Splashing water and dust must stay out of the sensor room at the back of an electric motor (IP54). Its square cover has a joint at each end, and the same seal should fit both. From the shaft's centre, the joint faces reach 58.1 mm to each side and the room inside begins at 55 mm. Four M5 screws stand at 49.5 mm both ways. Round each is a metal land of 8.5 mm diameter that holds the faces 0.8 mm apart, and the solid post round it has a radius of 6.5 mm. The joint warms to about 90 °C and is opened when a sensor is changed. 4,000 seals a year.

The lands fix the gap at 0.8 mm, so a 1 mm sheet is squeezed by a fifth however hard the screws are tightened. Soft nitrile rubber of 40 Shore A suits the light cover and stands the warmth.

The frame is 116.2 mm square and 3.2 mm wide along the sides, which covers the 3.1 mm of wall there. At each corner it passes inside the screw, so no screw hole needs a seal of its own. Its notch follows the land with 0.2 mm of play, and the four lands hold the gasket in place while the cover goes on.

The narrowest seat is at the posts, where about 2 mm of metal lies under the rubber.

It is the same in all four positions and either way up, so it can't be fitted wrongly. A steel-rule die cuts it in one stroke.

CAD program (OpenSCAD, mm):

```openscad
// Feedback gasket.

$fn = 96;

THIN_GASKET = 1;
THIN_GASKET_W = 3.2;
LAND_D = 8.5;  // the seat round a cover's screw; the gasket passes inside it
BOSS_HALF = 58.5;
COVER_SCREW_AT = 49.5;
COVER_POST = 6.5;  // how far a corner post reaches past its screw
COVER_LID_HALF = BOSS_HALF - 0.4;
eps = 0.1;

// A square with a notch in each corner, rounded by outer at its tips and by inner in its notches.
module notched_square(half, edge, outer, inner) {
    offset(r = outer) offset(delta = -outer)
        offset(r = -inner) offset(delta = inner)
            union() {
                square([2 * half, 2 * edge], center = true);
                square([2 * edge, 2 * half], center = true);
            }
}

// The inside of the rear boss and of the feedback housing: a square with a post in each corner.
module boss_room(half, post) {
    notched_square(half, COVER_SCREW_AT - post, 2, post);
}

// A gasket's outline, notched at the corners so that the lands hold it in place.
module inside_lands(half, screw_at) {
    r = LAND_D / 2 + 0.2;
    notched_square(half, screw_at - r, 1, r);
}

// drawn as cut, so a tenth of its thickness into each face
difference() {
    linear_extrude(THIN_GASKET)
        inside_lands(COVER_LID_HALF, COVER_SCREW_AT);
    translate([0, 0, -eps])
        linear_extrude(THIN_GASKET + 2 * eps)
            boss_room(COVER_LID_HALF - THIN_GASKET_W, COVER_POST + 1.1);
}
```
